- Guards a robot's cables where they pass up through its turning waist.
- Sits in a steel tube of 80 mm bore, 233 mm long. Datum: the tube's lower end.
- Below the tube the passage goes on for 36 mm through a rough iron hole of 86 mm, then opens into the base.
- Ten cables and hoses of 8 to 18 mm run inside; together they need 74 mm.
- The tube stands still while the cables' upper ends turn 165° either way, all day, so they rub along the wall and over both ends.
- No cable may touch metal.
- 500 a year.

Cables that twist all day wear through on steel edges, so the liner has to cover every edge as well as the bore. Nylon is smooth and tough, and is sold as thick-walled tube, which the shop turns and bores to size.

The bore is 75 mm, 1 mm more than the bundle needs. The outside is 79.9 mm, which leaves 0.1 mm in the tube for adhesive and a wall of 2.45 mm.

It is 280 mm long. It starts 44 mm below the tube, so it passes the iron hole and stands 8 mm clear of it, and it ends 3 mm above the tube's top. Chamfers of 0.8 mm inside and outside keep the ends from cutting into a cable jacket.

The part in FreeCAD (millimetres):

```python
"""Tube liner. Its lower end lies at z = 0, and the steel tube's lower end at z = 44."""

import FreeCAD as App
import Part
from FreeCAD import Vector

LEAD_IN = 0.8
BOND = 0.1

TUBE_BORE = 80

LINER_BORE = 75
LINER_OUTSIDE = TUBE_BORE
LINER_WIDTH = 280  # its length

outside = Part.makeCylinder((LINER_OUTSIDE - BOND) / 2, LINER_WIDTH)
inside = Part.makeCylinder(LINER_BORE / 2, LINER_WIDTH + 2, Vector(0, 0, -1))
piece = outside.cut(inside)

# sharp edges are chamfered
edges = [e for e in piece.Edges if isinstance(e.Curve, Part.Circle)]
piece = piece.makeChamfer(LEAD_IN, edges)

result = piece
Part.show(result)
```
